On a rehabilitation glove this splint lifts the ring finger's first segment with 1.2 N at rest, at under 8 kPa on the skin; 50 a year. Datum: the middle joint's axis, X forward, Z out of the back. The knuckle is 44.5 mm behind. The finger is 17.3 mm high, and 20.8 mm wide 20 mm behind the axis and 19.2 mm at the axis, where the next splint's round lugs, 8.2 mm across and 22 mm over their outer faces, turn from straight to 105 degrees on pins with 3.2 mm necks. Eight springs, together 1.48 mm high, lie 14.5 mm above the axis; their heads, 8.6 mm wide and 3 mm long on 6 mm shanks, end at the axis, slide back 21 mm and must then be caught. A cover and post shut them in from above, 16.5 mm behind the axis, with M2.5 screws 7.2 mm to either side. The finger must not bend backwards.

The splint is printed in PLA on its side, so that the strands run round its lugs. The wall is 1.6 mm.

The band is about 12 mm long under the finger: 1.2 N over 12 x 20.8 mm is 4.8 kPa. The outer lugs are 1.4 mm thick, with 0.3 mm of play to the inner ones. Above them the front rim is square up to 6.8 mm over the axis, and meets the next splint when the finger is straight.

The springs slide in a trough 9.4 mm wide and 1.78 mm deep, which leaves 0.3 mm over the pack. Shoulders 27 mm behind the axis narrow it to 6.8 mm. They pass the shanks and catch the heads after 24 mm. The trough's floor runs back to 39.5 mm, only 5 mm short of the knuckle, so that the springs turn the finger up and do not merely pull at it. Pedestals beside the trough take the two screws.

The model, in CadQuery:

```python
"""Third ring."""

import math
import cadquery as cq

SCREW_D = 2.5
PILOT_D = 2.1
LEAD_IN = 0.3
RING_SCREW_L = 16
TIP_ROOM = 0.6
LEAF_W = 7.5
FILM = 0.04  # room between two leaves; bare steel would bind in the short guides, so each carries a clear PTFE film
PACK_LEAF_T = 0.15  # thin leaves bear a long preload; fewer of them lift less
KNUCKLE_H, FINGER_H = (count * (PACK_LEAF_T + FILM) - FILM for count in (8, 7))
SLIDE_PLAY = 0.3
POST_L = 8.6
BASE_H, BASE_R = 5, 3
TONGUE_H = 0.8
POST_BASE, POST_SCREWS = 20.6, 7.2
SLIDING_FINGER = TONGUE_H + FINGER_H + SLIDE_PLAY
SEAT_FLARE = 3
WALL, OVAL = 1.6, 0.9  # OVAL: height of a bore over its width
LUG_R, LUG_T, LUG_PLAY, LUG_CLEAR = 4.1, 1.4, 0.3, 0.5  # the inner lug is sunk into the wall, so that neighbours pass in a fist
LUG_BOSS, LUG_FLARE, LUG_FAIRING = 6, 7.5, 0.85  # the last is a share of the ring's half height
PIN_NECK_D = 3.2
PIN_HEAD = 0.6
STOP_H = 6.8  # the rims meet up to here when the finger is straight
GUIDE_Z, GUIDE_W, GUIDE_WALL, MOUTH_W = 14.5, 9.4, 1.2, 6.8
GUIDE_STOP, GUIDE_MOUTH, GUIDE_NOSE = 27, 30, 5  # the shoulders' two faces behind the PIP; the floor runs on to this far from the knuckle
GUIDE_FLARE = 3  # leads the heads back in when the finger is spread
COVER_Z = GUIDE_Z + KNUCKLE_H + SLIDE_PLAY
COVER_T = 3
SEAT_Z = COVER_Z + COVER_T + SLIDING_FINGER  # a ring post above the finger's axis
PIP_RANGE = 105
RING_V = 2.5
SADDLE = 0.48  # the sides of a ring are cut away up to this share of its half height
SEAT_REACH = POST_L / 2 + SEAT_FLARE

# The third finger
phalanges = (44.5, 22, 25.5)
bores = (10.4, 9.6, 8.8)
length, band_rear, band_front = 30, 25, 15
post = 16.5


def corner(before, at, after, radius):
    """Start, middle and end of the arc that rounds a corner."""
    back, ahead = (before - at).normalized(), (after - at).normalized()
    half = back.getAngle(ahead) / 2
    reach = radius / math.tan(half)
    middle = (back + ahead).normalized() * (radius * (1 / math.sin(half) - 1))
    return [(p.x, p.y) for p in (at + back * reach, at + middle, at + ahead * reach)]


def slab(corners, half_width):
    """A plate with an outline in X and Z through corners (x, z, radius)."""
    points = [cq.Vector(x, z, 0) for x, z, _ in corners]
    arcs = []
    for i, (x, z, radius) in enumerate(corners):
        if radius:
            arcs.append(corner(points[i - 1], points[i], points[(i + 1) % len(points)], radius))
        else:
            arcs.append([(x, z)] * 3)
    path = cq.Workplane("XZ").moveTo(*arcs[-1][2])
    for (start, middle, end), (_, _, radius) in zip(arcs, corners):
        path = path.lineTo(*start)
        if radius:
            path = path.threePointArc(middle, end)
    return path.close().extrude(half_width, both=True)


def oval(plane, u0, u1, v0, v1):
    """An ellipse between those bounds."""
    pull = (math.sqrt(0.5) - 0.5) / 0.375
    ends = [(1, 0), (0, 1), (-1, 0), (0, -1)]
    edges = []
    for a, b in zip(ends, ends[1:] + ends[:1]):
        poles = [a, (a[0] + b[0] * pull, a[1] + b[1] * pull), (b[0] + a[0] * pull, b[1] + a[1] * pull), b]
        edges.append(cq.Edge.makeBezier([
            plane.toWorldCoords(((u0 + u1 + (u1 - u0) * u) / 2, (v0 + v1 + (v1 - v0) * v) / 2)) for u, v in poles
        ]))
    return cq.Wire.assembleEdges(edges)


def limb(rows, inset=0):
    """A smooth body along X through rows (x, y0, y1, z0, z1), less a skin of that depth."""
    sections = [oval(cq.Plane.named("YZ", (x, 0, 0)), y0 + inset, y1 - inset, z0 + inset, z1 - inset) for x, y0, y1, z0, z1 in rows]
    return cq.Workplane(obj=cq.Solid.makeLoft(sections))


def across(side, y):
    """A plane on a side face, its normal pointing out along Y."""
    return cq.Plane(origin=(0, side * y, 0), xDir=(1, 0, 0), normal=(0, side, 0))


def footprint(z, grown, narrowed):
    face = (
        cq.Sketch()
        .rect(POST_L + 2 * grown, POST_BASE - 2 * narrowed)
        .vertices()
        .fillet(BASE_R + grown * 0.8)
        .reset()
        .faces()
        .val()
    )
    return face.outerWire().moved(cq.Location(cq.Vector(-post, 0, z)))


def seat(depth, narrowed):
    """A pedestal for a post, flaring into the shell below it."""
    sections = [footprint(COVER_Z - depth * share, SEAT_FLARE * share ** 2.5, narrowed * share ** 2) for share in (0, 0.35, 0.7, 1)]
    return cq.Workplane(obj=cq.Solid.makeLoft(sections))


def mitre(x, side, bend, depth):
    """A point under a joint, on the line that halves that bend."""
    return x + side * depth * math.tan(math.radians(bend / 2)), -depth


def belly(side, bend, high, depth):
    """A point on a palm rim, against which the next piece's belly, of that half height, lies at full flexion."""
    return side * (high - depth * math.cos(math.radians(bend))) / math.sin(math.radians(bend)), -depth


def ring_side(high, sleeve_high):
    """A saddle, a band round the finger, a window, and the neck of the lugs at x = 0."""
    saddle = SADDLE * high
    rear = ((-length, SEAT_Z + 1, 0), (-length, saddle, 1.5), (-band_rear - 0.5, saddle - 1, 2.5), (-band_rear - 0.5, -high - 1, 0))
    under = [(*belly(-1, PIP_RANGE, sleeve_high, depth), 0) for depth in (high + 1, high * 0.72)]
    window = ((-band_front, -high * 0.45, 3), (-band_front + 1, saddle + 0.5, 2.5), (-LUG_R - 3, saddle - 0.5, 1.5), (-LUG_R - 2, -1.8, 2))
    neck = ((*mitre(0, -1, PIP_RANGE + 4, LUG_R - 1.2), 0), (0, 0, 0), (0, STOP_H, 0), (-RING_V, high, 0), (-RING_V, SEAT_Z + 1, 0))
    return [*rear, *under, *window, *neck]


def sleeve_bore(x):
    return bores[1] + (bores[2] - bores[1]) * x / phalanges[1]


rows = ((-length - 1, bores[0] - 0.3), (-(band_rear + band_front) / 2, bores[0]), (-6, bores[1] + 0.1), (1, bores[1]))
high = bores[1] * OVAL
shape = [(x, -w, w, -high, high) for x, w in rows]
lug_face = bores[1] + 2 * LUG_T + LUG_PLAY  # from the finger's middle to the outside of an outer lug
nose, crown = GUIDE_NOSE - phalanges[0], COVER_Z + COVER_T - SLIDE_PLAY
ramp = ((-post, high + 0.1, 0), (-post, GUIDE_Z, 0), (nose, GUIDE_Z, 1), (nose, GUIDE_Z - 2, 0.5), (1 - length, high + WALL / 2, 0))
walls = ((-post, 0.75 * high, 0), (-post, COVER_Z, 0), (-GUIDE_STOP, COVER_Z, 0), (-GUIDE_STOP, crown, LEAD_IN), (-GUIDE_MOUTH, crown, 1.5),
         (-GUIDE_MOUTH, GUIDE_Z - 2, 1), (7 - GUIDE_MOUTH, 0.75 * high, 0))
trough = [(-GUIDE_MOUTH, MOUTH_W / 2 + LEAD_IN / 2), (-GUIDE_STOP, MOUTH_W / 2), (-GUIDE_STOP, GUIDE_W / 2),
          (SCREW_D / 2 - post, GUIDE_W / 2), (SEAT_REACH - post, GUIDE_W / 2 + GUIDE_FLARE)]

part = limb(shape, -WALL)

# The swellings that carry the pair of outer lugs at x = 0
fairing_long, fairing_high = LUG_R + LUG_FLARE, LUG_FAIRING * (high + WALL)
for side in (1, -1):
    fairing = cq.Solid.makeLoft([
        oval(across(side, lug_face), -LUG_BOSS, LUG_BOSS, -LUG_BOSS, LUG_BOSS),
        oval(across(side, lug_face - LUG_FLARE), -fairing_long, fairing_long, -fairing_high, fairing_high),
    ])
    part = part.union(cq.Workplane(obj=fairing))

part = part.union(seat(COVER_Z - 3, max(POST_BASE / 2 - bores[1], 0) + 0.5))
part = part.intersect(slab(ring_side(high + WALL, sleeve_bore(band_front - 1) * OVAL + WALL), 60))
part = part.union(slab(ramp, LEAF_W / 2))
part = part.union(slab(walls, GUIDE_W / 2 + GUIDE_WALL))
part = part.cut(limb(shape))

# Each outer lug is countersunk for the staked end of its pin
part = part.cut(cq.Workplane("XZ").circle(LUG_R + LUG_CLEAR).extrude(lug_face - LUG_T, both=True))
for side, outside in ((1, ">Y"), (-1, "<Y")):
    face = cq.Workplane(across(side, lug_face))
    lug = face.circle(LUG_R).extrude(-LUG_T).edges(outside).chamfer(LEAD_IN)
    part = (
        part.union(lug)
        .copyWorkplane(cq.Workplane(across(side, lug_face)))
        .pushPoints([(0, 0)])
        .cskHole(PIN_NECK_D, PIN_NECK_D + 2 * PIN_HEAD, 90, depth=LUG_T + LUG_PLAY)
    )

# A way for leaves
part = part.cut(
    cq.Workplane("XY", origin=(0, 0, GUIDE_Z))
    .polyline([(x, -w) for x, w in trough] + trough[::-1])
    .close()
    .extrude(SEAT_Z - GUIDE_Z)
)

# Pilots for the post's screws
part = (
    part.copyWorkplane(cq.Workplane("XY", origin=(-post, 0, COVER_Z)))
    .pushPoints([(0, -POST_SCREWS), (0, POST_SCREWS)])
    .cskHole(PILOT_D, PILOT_D + 2 * LEAD_IN, 90, depth=RING_SCREW_L - BASE_H - (SEAT_Z - COVER_Z) + TIP_ROOM)
)

result = part
```
